A survey trolley's battery is changed in the workshop from below, through an opening in the chassis plate. This part closes the opening and carries the battery. Datum: the opening's centre.

- Opening: 186 x 82 mm, corners rounded 4 mm.
- The chassis has six M4 threads round it, 99 mm to each side lengthwise, at 0 and 40 mm either way across.
- The battery's cradle stands on the part's upper face. It is held by two M4 screws from below, 82 mm to each side on the long centre line.
- Battery and cradle weigh 3.2 kg. Allow five times that for rail joints.
- Spray and grit come from below.
- Sixty a year.

With the foam seal named below, a flat plate does both jobs, so battery and cover come out together once the battery's leads are unplugged, through the opening in the box's side, and six screws are undone. It is laser cut from 5052 sheet, which stands the wet without a coating. There are no bends and no threads.

At 210 x 106 mm it overlaps the opening by 12 mm all round, enough for the screws and a seal. All eight holes are 4.5 mm, so one clearance suits chassis and cradle.

The thickness follows from the cradle's screws, which sit 17 mm inside the outer ones. Five times 3.2 kg is 157 N, or 78 N at each. That bends the plate with 78 x 17 = 1300 N mm; over some 40 mm of width, 3 mm of sheet sees about 22 MPa. The long edges have no screws, and may lift by up to 0.4 mm at such a knock. Bare metal there wouldn't keep out spray and grit, so a ring of soft closed-cell foam is stuck to the rim, 2.4 mm thick, with a 1.5 mm spacer at each of the six outer screws to set the squeeze at 0.9 mm. Those screws are M4 x 10, which leaves 5.5 mm for the chassis's threads, and the battery hangs 1.5 mm lower. The spacers are 8 mm rings with a 4.5 mm hole, cut from 1.5 mm sheet of the same alloy and glued to the plate round a 4.5 mm pin, so that none drops out in the workshop.

The foam also pushes the plate away between its end screws, so along the long edges it is only 6 mm wide; the full 12 mm would push twice as hard. It is cut to 210 x 106 mm outside and 186 x 94 mm inside, with an 8 mm hole for each spacer. Its grade may need 30 kPa at most at this squeeze. Two strips then push with 0.36 N/mm, or 71 N over the 198 mm between the screws, and bow the plate by 0.4 mm. With the knock's 0.4 mm that makes 0.8 mm, so the foam is still squeezed by 0.1 mm at the worst spot.

The model, in build123d:

```python
"""Hatch: the plate alone. Its foam ring and spacers are pieces of their own."""

from build123d import *

CLEAR = {3: 3.4, 4: 4.5, 5: 5.5}
HATCH = (210, 106)
HATCH_T = 3
HATCH_SCREWS = [(x, y) for x in (-99, 99) for y in (-40, 0, 40)]
ROD_X = 82
CUT = Mode.SUBTRACT
ROD_SPOTS = [(-ROD_X, 0), (ROD_X, 0)]
size = HATCH
t = HATCH_T
radius = 6
holes = HATCH_SCREWS + ROD_SPOTS
d = CLEAR[4]

with BuildPart() as part:
    with BuildSketch():
        RectangleRounded(*size, radius)
        if holes:
            with Locations(*holes):
                Circle(d / 2, mode=CUT)
    extrude(amount=t)

result = part.part
```
